Top half of a small folding quadcopter's body. Datum: ground under the body's centre; x right, y forward, z up, in mm.
- Meets the lower shell at z = 30. The body is 138 long and 55.5 wide at the tail.
- Closes four arm hinges at (±42, ±50). Their 4 mm posts end at z = 37 in front and 32 behind, and take 1.7 mm tapping screws from above.
- Arms 10 wide swing 120 degrees there. Their tops are at z = 38.1 in front, 33.1 behind. The stub walls stop them at both ends; the open stop meets a shoulder on the arm, at 50 degrees to its length and reaching 7.4 from the hinge.
- Two 1.7 mm screws come up from below at (±15.5, 47), through seats that end at z = 34.
- The user presses a switch through it: knob at (0, -9.3), top at z = 38.8, travel 0.25.
- A battery slides in from the tail beneath it, top at z = 29.6, with a 1 mm rib up to 31.6 at x = -9.8. It must not ride up off its contacts.
- A 1.1 mm trim is glued on the tail's slopes, with six 1.6 mm pegs at (±22.4, -30), (±20.6, -52) and (±8, -62.6).
- A separate grille fills the nose ahead of y = 61.5, up to z = 34.5.
- Propeller blades pass above z = 51.
- Outdoor toy use; 100,000 a year.

The shell has to close the hinges, work the switch and guide the battery, at a volume that pays for a steel mould. I mould it in ABS with 1.0 mm sides and a 1.1 mm crown, which also leads the melt from the tail gate to the nose. The stub plates over the arms are 1.2 mm.

At each hinge a well carries the screw head down to a 1 mm seat that rests on the post. The screw therefore clamps shell to post and leaves the arm free.

The power button is part of the shell: a 9.6 mm disc on a 3.6 mm neck, cut free by a 0.9 mm slot that leaves room for the mould's steel. Its stem ends 0.3 mm above the switch, so the switch is not held down at rest.

Ribs inside end 0.25 mm above the battery. Two of them, over its front end, are ramped and bring the pack down to its contacts.

CAD program (build123d, mm):

```python
"""Upper shell."""

import math
from functools import cache
from build123d import *

WALL = 1.0
RIB_DRAFT = math.tan(math.radians(0.7))
GLUE_GAP = 0.1
PILOT = 1.35
CLEAR = 1.9
BOSS = 3.4
HEAD_ROOM = 3.6
SPLIT = 30  # the seam between the shells
NOSE = [(0, 69, 90), (18.6, 67.2, 3), (24.6, 50, 8), (25, 22, 10)]
TAIL = [(23.3, -13, 15), (28, -24, 12), (23.5, -66.3, 7), (5.5, -69.1, 60)]
PANEL = [(21.7, 3.5, 30), (14.8, -50.9, 6), (9, -53.3, 1.5), (5, -43.9, 1)]
PANEL_TOP = [(0, 66.4, 90), (14, 65, 3), (18.4, 49, 8), (18.8, 22, 10), (19.6, 3.5, 30), (13.2, -49.7, 4.5), (9.8, -51.1, 0.4), (6, -42.5, 2)]
WAIST, HULL_FRONT = (23.1, 11.3, 4), (23.1, 14, 0)
DECK = [(14, 13, 0), (14, -23, 5), (19.8, -32, 8), (17.1, -58.4, 5), (4.7, -59.7, 80)]
SHOULDER_Z, CANOPY_Z = 41, 50
CROWN_Z, CROWN_Y, CROWN_ALONG, CROWN_ACROSS = 47.8, 8, 430, 110  # highest point, and the radii of the top
CROWN_WALL = 1.1  # leads the melt from the tail to the nose
TAIL_SLOPE, HULL_Z, DECK_Z = 0.08, 39.2, 43.9  # heights where y = 0
TRIM_THICK = 1.1
TRIM_PEG = 1.6
TRIM_PEGS = [(22.4, -30), (20.6, -52), (8, -62.6)]
BUTTON_Y, BUTTON_D, BUTTON_NECK, BUTTON_ROOT_Y, BUTTON_STEM = -11.8, 11.4, 3.6, -18.8, 2.2
BUTTON_SLOT = 0.9  # room for the mould's steel
SWITCH_Y = BUTTON_Y + 2.5
STEM_GAP = 0.3
SHELL_SCREW, SHELL_SCREW_Z = (15.5, 47), 34
GRILLE_Y = 61.5
GRILLE_TOP = 34.5
VISOR_HALF, VISOR_TOP, VISOR_PROUD = 16.5, 42, 0.3
HINGE, FRONT_RISE, SWING = (42, 50), 5, 120
FRONT_FOLDED, REAR_FOLDED = -88.5, -96.5
STUB = [(18, 49.8, 0), (37.8, 57.8, 2), (44, 57.5, 1), (48.1, 51, 2), (47, 45, 2), (36.6, 35.9, 3), (18, 25.2, 0)]
STUB_BLEND = [(17, 58, 0), (21.2, 58, 0), (23.3, 51.9, 4)]  # the front stubs run into the nose in a curve
STUB_BOTTOM, STUB_TOP, STUB_PLATE, STUB_BEVEL = 22, 34.5, 1.2, 1.5
EAR, EAR_D, EAR_HOLE = (47.2, 53), 2.8, 1.0
POST_TOP = 32
STOP_AT = 50
STOP_R = 7.4
ARM_HALF = 5
PACK_RIM = 28.6
PACK_TOP = PACK_RIM + WALL
KEY_X, KEY_HIGH, KEY_PLAY = -9.8, 2, 0.4  # a rib on the lid: upside down, the pack does not enter
SILL_Y = -63
TOP_RAIL_X, TOP_RAIL_END, KEEPER_X, KEEPER_Y, KEEPER_RAMP, TOP_PLAY = 12.2, -40, 8.3, (26, 33), (4.5, 1.6), 0.25  # ribs that keep the pack down
BOARD_Z = 33
BOARD_THICK = 0.8
BOARD_TOP = BOARD_Z + BOARD_THICK
SWITCH_HIGH = 5
CORNERS = [("front right", 1, 1, FRONT_RISE, FRONT_FOLDED), ("front left", -1, 1, FRONT_RISE, FRONT_FOLDED),
           ("rear right", 1, -1, 0, REAR_FOLDED), ("rear left", -1, -1, 0, REAR_FOLDED)]


def both(half):
    """A whole outline from its right half."""
    return [*half, *[(-x, *rest) for x, *rest in reversed(half) if x]]


def pairs(spots):
    return [(side * x, y) for x, y in spots for side in (1, -1)]


def rect(x0, x1, y0, y1, r=0):
    return [(x0, y0, r), (x1, y0, r), (x1, y1, r), (x0, y1, r)]


def polar(r, angle):
    return r * math.cos(math.radians(angle)), r * math.sin(math.radians(angle))


def turned(corners, angle, about=(0, 0)):
    c, s = polar(1, angle)
    return [(about[0] + x * c - y * s, about[1] + x * s + y * c, *rest) for x, y, *rest in corners]


def flipped(corners, side, end):
    return [(side * x, end * y, *rest) for x, y, *rest in corners]


def outline(corners, z, inset=0.0, slope=0.0):
    """The closed line through rounded corners, moved in by inset, at height z + slope * y."""
    if sum(a[0] * b[1] - b[0] * a[1] for a, b in zip(corners, [*corners[1:], corners[0]])) < 0:
        corners = corners[::-1]
    points = [Vector(c[0], c[1]) for c in corners]
    ways = [(q - p).normalized() for p, q in zip(points, [*points[1:], points[0]])]
    bends = []
    for k, (point, corner) in enumerate(zip(points, corners)):
        a, b = ways[k - 1], ways[k]
        turn = math.atan2(a.cross(b).Z, a.dot(b))
        point += Vector(-a.Y - b.Y, a.X + b.X) * (inset / (1 + a.dot(b)))
        r = max(corner[2] - inset * math.copysign(1, turn), 0.2) if corner[2] else 0
        run, rise = r * math.tan(abs(turn) / 2), r / math.cos(turn / 2) - r
        bend = [point - a * run, point + (b - a).normalized() * rise, point + b * run] if r else [point]
        bends.append([Vector(p.X, p.Y, z + slope * p.Y) for p in bend])
    edges = []
    for bend, after in zip(bends, [*bends[1:], bends[0]]):
        edges += [Edge.make_three_point_arc(*bend)] if len(bend) == 3 else []
        edges.append(Edge.make_line(bend[-1], after[0]))
    return Wire(edges)


class Tiers(BasePartObject):
    """A straight loft through one outline at several (height, inset)."""

    def __init__(self, corners, *levels, mode=Mode.ADD):
        super().__init__(Solid.make_loft([outline(corners, *level) for level in levels], ruled=True), mode=mode)


class Pad(Tiers):
    """A rib, wall or pocket: its outline at the tip, wider at the root by the draft."""

    def __init__(self, corners, root, tip, draft=RIB_DRAFT, mode=Mode.ADD):
        super().__init__(corners, (root, -draft * abs(tip - root)), (tip, 0), mode=mode)


class Pin(BasePartObject):
    """A boss, peg or cored hole along z: d at the tip, wider at the root by the draft."""

    def __init__(self, d, root, tip, draft=RIB_DRAFT, mode=Mode.ADD):
        high, plane = abs(tip - root), Plane((0, 0, root), z_dir=(0, 0, tip - root))
        pin = Solid.make_cone(d / 2 + draft * high, d / 2, high, plane) if draft else Solid.make_cylinder(d / 2, high, plane)
        super().__init__(pin, mode=mode)


class Across(BasePartObject):
    """A side outline (y, z) drawn out from x0 to x1."""

    def __init__(self, points, x0, x1, mode=Mode.ADD):
        super().__init__(Solid.extrude(Face(Wire.make_polygon([(x0, y, z) for y, z in points])), (x1 - x0, 0, 0)), mode=mode)


def crown_z(x, y):
    return CROWN_Z - (y - CROWN_Y) ** 2 / (2 * CROWN_ALONG) - x * x / (2 * CROWN_ACROSS)


@cache
def crown(wall):
    """All that lies under the doubly curved top."""
    across, along = 30, 80
    sag = [[(i * i * 2 - 1) * across**2 / (2 * CROWN_ACROSS) + (j * j * 2 - 1) * along**2 / (2 * CROWN_ALONG) for j in (-1, 0, 1)] for i in (-1, 0, 1)]
    poles = [[(i * across, CROWN_Y + j * along, CROWN_Z - wall - sag[i + 1][j + 1]) for j in (-1, 0, 1)] for i in (-1, 0, 1)]
    return Solid.extrude(Face.make_bezier_surface(poles), (0, 0, -25))


@cache
def canopy(wall):
    """The nose and the raised panel that runs back from it to the notch."""
    sides = both(NOSE + PANEL)
    with BuildPart() as part:
        add(Solid.make_loft([outline(sides, SPLIT - wall, wall), outline(sides, SHOULDER_Z - 0.3 * wall, wall + 0.35),
                             outline(both(PANEL_TOP), CANOPY_Z - 0.3 * wall, 1.05 * wall)], ruled=True))
        add(crown(wall * CROWN_WALL / WALL), mode=Mode.INTERSECT)
    return part.part


@cache
def hull(wall):
    """The waist and tail: flank, the slope that carries the trim, and the deck."""
    sides, deck = both([HULL_FRONT, *TAIL]), both(DECK)
    return Solid.make_loft([outline(sides, SPLIT - wall, wall), outline(sides, HULL_Z - 0.65 * wall, wall + 0.3, TAIL_SLOPE),
                            outline(deck, DECK_Z - TRIM_THICK - 0.75 * wall, 0.9 * wall, TAIL_SLOPE),
                            outline(deck, DECK_Z - wall, 0.9 * wall + 0.15, TAIL_SLOPE)], ruled=True)


@cache
def stubs(wall, way):
    """The four stubs above (way 1) or below (way -1) the seam."""
    with BuildPart() as part:
        for _, side, end, rise, _ in CORNERS:
            face = (STUB_TOP if way > 0 else STUB_BOTTOM) + rise
            skin = [(face - way * STUB_PLATE / 2, 0.2), (face, STUB_BEVEL)]
            levels = [(face - way * STUB_PLATE * wall, WALL + 0.2)] if wall else skin
            Tiers(flipped(STUB_BLEND + STUB[1:] if end > 0 else STUB, side, end), (SPLIT - way * wall, wall), *levels)
    return part.part


def on_stubs(spot):
    return [(side * spot[0], end * spot[1], rise) for _, side, end, rise, _ in CORNERS]


def at_hinge(corners, angle, side, end):
    return flipped(turned(corners, angle, HINGE), side, end)


@cache
def arm_ways(way):
    """What the arms sweep in the stubs. Its two edges are their stops; the open one is square to the wall, which takes the shoulder end on."""
    half = ARM_HALF + 0.02
    stop = [(*polar(r, STOP_AT), 0) for r in (2 * STOP_R, half / math.sin(math.radians(STOP_AT)))]
    with BuildPart() as part:
        for _, side, end, rise, folded in CORNERS:
            plate = (STUB_TOP - STUB_PLATE if way > 0 else STUB_BOTTOM + STUB_PLATE) + rise
            sweep = [(0, -half, 0), (22, -half, 0), (*polar(25, SWING / 2), 0), *turned([(22, half, 0), *stop, (0, half, 0)], SWING)]
            Pad(at_hinge(sweep, folded, side, end), SPLIT - way, plate)
    return part.part


def upper_notch():
    """For the grille."""
    with BuildPart() as part:
        Pad(rect(-30, 30, GRILLE_Y, 80), SPLIT - 1, GRILLE_TOP)
    return part.part


def key_way():
    """The notch in the tail for the rib on the pack's lid."""
    half = WALL / 2 + KEY_PLAY
    with BuildPart() as part:
        Pad(rect(KEY_X - half, KEY_X + half, -80, -66), SPLIT - 1, PACK_TOP + KEY_HIGH + KEY_PLAY)
    return part.part


with BuildPart() as part:
    for skin in (canopy(0), hull(0), stubs(0, 1)):
        add(skin)
    with BuildPart():  # the visor above the grille
        Tiers(both([*NOSE, WAIST]), (SPLIT, -VISOR_PROUD), (VISOR_TOP, 0.35 - VISOR_PROUD))
        Pad(rect(-VISOR_HALF, VISOR_HALF, 66, 80), SPLIT - 1, VISOR_TOP + 1, mode=Mode.INTERSECT)
    for room in (canopy(WALL), hull(WALL), stubs(WALL, 1), arm_ways(1), upper_notch(), key_way()):
        add(room, mode=Mode.SUBTRACT)
    # Hinge screws sit in wells; each stub ends in a small eye
    with Locations(*on_stubs(HINGE)):
        Pin(HEAD_ROOM + 2 * WALL, STUB_TOP - WALL, POST_TOP)
        Pin(HEAD_ROOM, STUB_TOP + 1, POST_TOP + WALL, mode=Mode.SUBTRACT)
        Pin(CLEAR, STUB_TOP, POST_TOP, 0, mode=Mode.SUBTRACT)
    with Locations(*on_stubs(EAR)):
        Pin(EAR_D, STUB_TOP - STUB_PLATE, STUB_TOP - 0.15, 0)
        Pin(EAR_HOLE, STUB_TOP, STUB_TOP - STUB_PLATE, 0, mode=Mode.SUBTRACT)
    # Power button: a tongue with a stem down to the switch
    with BuildSketch(Plane.XY.offset(CROWN_Z - 4)):
        for grow, mode in ((0, Mode.ADD), (-BUTTON_SLOT, Mode.SUBTRACT)):
            with Locations((0, BUTTON_Y)):
                Circle(BUTTON_D / 2 + grow, mode=mode)
                Rectangle(BUTTON_NECK + 2 * (BUTTON_SLOT + grow), BUTTON_Y - BUTTON_ROOT_Y - grow, align=(Align.CENTER, Align.MAX), mode=mode)
    extrude(amount=5, mode=Mode.SUBTRACT)
    with BuildPart():
        with BuildSketch(Plane.XY.offset(crown_z(0, BUTTON_Y) - 0.6)):
            with Locations((0, BUTTON_Y)):
                Circle(3.7)
                Circle(3.1, mode=Mode.SUBTRACT)
                Polygon((0, 0), (4, 4.5), (-4, 4.5), align=None, mode=Mode.SUBTRACT)
            with Locations((0, BUTTON_Y + 2)):
                SlotOverall(3.8, 0.6, rotation=90)
        extrude(amount=2)
        add(crown(-0.25), mode=Mode.INTERSECT)
    with Locations((0, SWITCH_Y)):
        Pin(BUTTON_STEM, crown_z(0, SWITCH_Y) - WALL / 2, BOARD_TOP + SWITCH_HIGH + STEM_GAP)
    # Screw bosses and the holes for the trim's pegs
    with Locations(*pairs([SHELL_SCREW])):
        Pin(BOSS, crown_z(*SHELL_SCREW) - WALL / 2, SHELL_SCREW_Z)
        Pin(PILOT - 0.1, SHELL_SCREW_Z, crown_z(*SHELL_SCREW) - CROWN_WALL - 0.1, mode=Mode.SUBTRACT)
    with Locations(*pairs(TRIM_PEGS)):
        Pin(TRIM_PEG + 2 * GLUE_GAP, SPLIT + 2, CROWN_Z, 0, mode=Mode.SUBTRACT)
    # Rails guide the pack's lid from the mouth on, and two ramped keepers bring its nose down to the contacts
    with BuildPart():
        guide, (run, rise) = PACK_TOP + TOP_PLAY, KEEPER_RAMP
        with Locations(*pairs([(TOP_RAIL_X, 0)])):
            Pad(rect(-CROWN_WALL / 2, CROWN_WALL / 2, -70, TOP_RAIL_END), CROWN_Z, guide)
        with Locations(*pairs([(KEEPER_X, 0)])):
            Pad(rect(-WALL / 2, WALL / 2, *KEEPER_Y), CROWN_Z, guide)
        Across([(KEEPER_Y[0] + run, guide), (KEEPER_Y[0] - run, guide + 2 * rise), (KEEPER_Y[0] - run, guide)], -20, 20, mode=Mode.SUBTRACT)
        Across([(SILL_Y, guide), (-71, SPLIT + 0.1), (-71, guide)], -20, 20, mode=Mode.SUBTRACT)
        add(canopy(WALL / 2) + hull(WALL / 2), mode=Mode.INTERSECT)

result = part.part
```
